- The outboard half of a rover's wheel rim. The inboard half meets it at the wheel's middle plane.
- Datum: that plane and the axle.
- Tyre 130/70-8 with tube: bead seat 202 mm across, flange about 230, about 96 between the two flanges. One side of a bead must drop low enough for the other to pass the flange.
- Pressure: 1 bar, never over 2.
- Hub: a pilot of 93.7 comes through the middle. Six M8 flange bolts on 120, with flanges of 17, clamp both halves.
- The tube's valve needs a hole of 8.3 that a pump can reach from outside.
- Wheel load: 466 N down with 280 N sideways; 45 N m of drive torque.
- Sand and small stones.
- Eight a year.

A deep round shell at eight a year is a job for spinning: one simple mandrel, no press die. I use 3 mm 5052, which forms and welds well, and give every bend an inside radius of 6.

From the middle outward the profile has a flat with a 94 mm hole, a well 24 mm below the bead seat for levering the tyre on, the seat, and the flange. The halves are to be welded together at the bottom of the well, so no bolt holds the air pressure. Welding softens the metal beside the seam to a yield of about 90 MPa. I estimate under 45 MPa there at 2 bar, and each wheel is to be proved at 3 bar with water.

The flat ends at radius 68.6, and a bolt's flange reaches 68.5, so there is no room for a larger bolt. The valve hole sits in the sloping wall of the well, at 30°, midway between two bolts.

The part in CadQuery (millimetres):

```python
"""Outer rim."""

import math
import cadquery as cq

CLEARANCE = {3: 3.4, 4: 4.5, 5: 5.5, 6: 6.6, 8: 9.0}

DISC_PILOT = 94
WHEEL_PCD = 120
RIM_T = 3
RIM_BEND = 2 * RIM_T  # inside radius of every bend, on whichever side it lies
RIM_LINE = [(DISC_PILOT / 2, RIM_T), (74, RIM_T), (75, 13), (87, 21.5), (88.5, 29.5), (98, 33.5), (98.5, 51), (110, 51.5), (114.5, 57)]
VALVE_D, VALVE_TURN = 8.3, 30


def rim_line(depth=0):
    """The ends of the straights, in order, at a depth under the side that shows.

    Where a bend's inside lies toward the tyre, the showing side's radius is a thickness larger.
    """
    points = [cq.Vector(*point) for point in RIM_LINE]
    runs = [(b - a).normalized() for a, b in zip(points, points[1:])]
    shifts = [cq.Vector(run.y, -run.x) * depth for run in runs]
    line = [points[0] + shifts[0]]
    for i, corner in enumerate(points[1:-1]):
        before, after = runs[i], runs[i + 1]
        radius = RIM_BEND + RIM_T * (before.cross(after).z < 0)
        reach = radius * math.tan(before.getAngle(after) / 2)
        line += [corner - before * reach + shifts[i], corner + after * reach + shifts[i + 1]]
    return line + [points[-1] + shifts[-1]]


def draw(sketch, line):
    """Straights joined by tangent arcs, from the line's first point on."""
    for start, end in zip(line[1::2], line[2::2]):
        sketch = sketch.lineTo(start.x, start.y).tangentArcPoint(end, relative=False)
    return sketch.lineTo(line[-1].x, line[-1].y)


shown, tyre_side = rim_line(), rim_line(RIM_T)[::-1]

profile = draw(cq.Workplane("XZ").moveTo(shown[0].x, shown[0].y), shown)
profile = draw(profile.lineTo(tyre_side[0].x, tyre_side[0].y), tyre_side).close()
rim = profile.revolve(360, (0, 0, 0), (0, 1, 0))

wheel_holes = (
    cq.Workplane("XY", origin=(0, 0, RIM_T))
    .polarArray(WHEEL_PCD / 2, 0, 360, 6)
    .circle(CLEARANCE[8] / 2)
    .extrude(-RIM_T)
)

# In the middle of the cone of the rim's well, looking out of the dish
middle = (shown[4] + shown[5]) * 0.5
slope = shown[5] - shown[4]
valve_face = cq.Plane(origin=(middle.x, 0, middle.y), xDir=(0, 1, 0), normal=(-slope.y, 0, slope.x))
valve_hole = (
    cq.Workplane(valve_face)
    .workplane(offset=1)
    .circle(VALVE_D / 2)
    .extrude(-(RIM_T + 2))
    .rotate((0, 0, 0), (0, 0, 1), VALVE_TURN)
)

result = rim.cut(wheel_holes).cut(valve_hole)
```
